Each of a quadcopter's four arms is a channel, open below, with motor leads inside. Design one strip that closes it and fits all four arms.

Measure x from the arm's hinge axis and z upward from its lower face. The opening starts at x = 16.9, is 6.0 mm wide there, flares to 8.6 mm at x = 28 and runs on at that width. The motor pod's lid begins at x = 76.3. From x = 17 to 27, ledges and ribs stand 1.2 mm above the lower face. In the two front arms a lamp is glued into a window in the side wall, with 0.1 mm of play all round; its light board hangs down to z = 1.14 from x = 43.5 to 56.5.

Two bosses, 3.0 mm across, face down at x = 32 and 66 with their ends at z = 2.5. They take 1.4 mm screws with heads 2.7 mm across and 1.16 mm high. Leads 0.8 mm thick pass from z = 2.9 upward beyond x = 31, centred 2.7 mm beside the middle line. Nearer the hinge they slope inward, and the lowest reaches z = 1.4 at x = 25.6, up to 0.8 mm past the middle line.

Nothing may stand below the lower face, as hands slide along it when folding. Yearly need: 240,000.

This is a flush lid with almost no load, so it can be thin. I make it 1.1 mm thick, which fits under the ledges at 1.2 mm and keeps the outside level with the arm. The light board in a front arm leaves it only 0.04 mm, less than the lamp's play, so each lamp must be glued in against the top of its window, which makes the gap 0.14 mm. It runs from x = 17 to 75.5, 5.8 mm wide at the hinge end and 8.4 mm beyond the flare, with 0.1 mm a side in the opening.

The screw heads need 1.16 mm of depth, more than the strip has. At each screw a cup 5.1 mm across rises to z = 2.5 and bears on the boss. Its seat lies 1.4 mm deep, so the head stays 0.24 mm below the surface, and 1.1 mm of plastic remains under it. The cups end 0.4 mm below the leads, and the lowest lead passes the rim of the first cup 0.2 mm clear as it slopes down to the hinge.

The strip is symmetrical about its length, so one mould serves left and right arms. PC-ABS, injection moulded, takes repeated handling without cracking at the screws.

The model, in CadQuery:

```python
"""Arm cover."""

import math
import cadquery as cq

WALL = 1.2
RIB_DRAFT = 0.6
CLEAR_S = 1.6
SINK_S = 3.1
SEAT_S = 5.1
ARM_L, ARM_W, ARM_H = 87.0, 11.0, 12.5
NECK_W, NECK_END, FLARE_END = 8.4, 17.0, 28.0
COVER_SCREWS, COVER_SPAN, COVER_T = (32, 66), (17, 75.5), 1.1
SUNK = 1.4  # depth of a sunk screw head


def tan(degrees):
    return math.tan(math.radians(degrees))


ARM_PLAN = [(0, NECK_W / 2), (NECK_END, NECK_W / 2), (FLARE_END, ARM_W / 2), (ARM_L, ARM_W / 2)]


def arm_outline(inset=0.0):
    return [*[(x, y - inset) for x, y in ARM_PLAN], *[(x, inset - y) for x, y in reversed(ARM_PLAN)]]


def cover_pegs(d, height, draft=0.0):
    """Round bosses or holes at the cover screws, d across at the outer face, that narrow upward."""
    pegs = cq.Workplane("XY").pushPoints([(x, 0) for x in COVER_SCREWS]).circle(d / 2)
    return pegs.extrude(height, taper=draft) if draft else pegs.extrude(height)


span = (
    cq.Workplane("XY")
    .box(COVER_SPAN[1] - COVER_SPAN[0], 2 * ARM_W, ARM_H, centered=(False, True, False))
    .translate((COVER_SPAN[0], 0, 0))
)

cover = (
    cq.Workplane("XY")
    .polyline(arm_outline(WALL + 0.1))
    .close()
    .extrude(COVER_T)
    .edges("|Z and (not <X) and (not >X)")
    .fillet(20)
    .intersect(span)
)

# A screw seat sunk from the outer face to the level seat: the cup to add, and the counterbore and hole to cut.
cup_h = SUNK + COVER_T
cover = (
    cover
    .union(cover_pegs(SEAT_S + 2 * cup_h * tan(RIB_DRAFT), cup_h, RIB_DRAFT))
    .cut(cover_pegs(SINK_S + 2 * SUNK * tan(RIB_DRAFT), SUNK, RIB_DRAFT))
    .cut(cover_pegs(CLEAR_S, SUNK + 2 * COVER_T))
)

result = cover
```
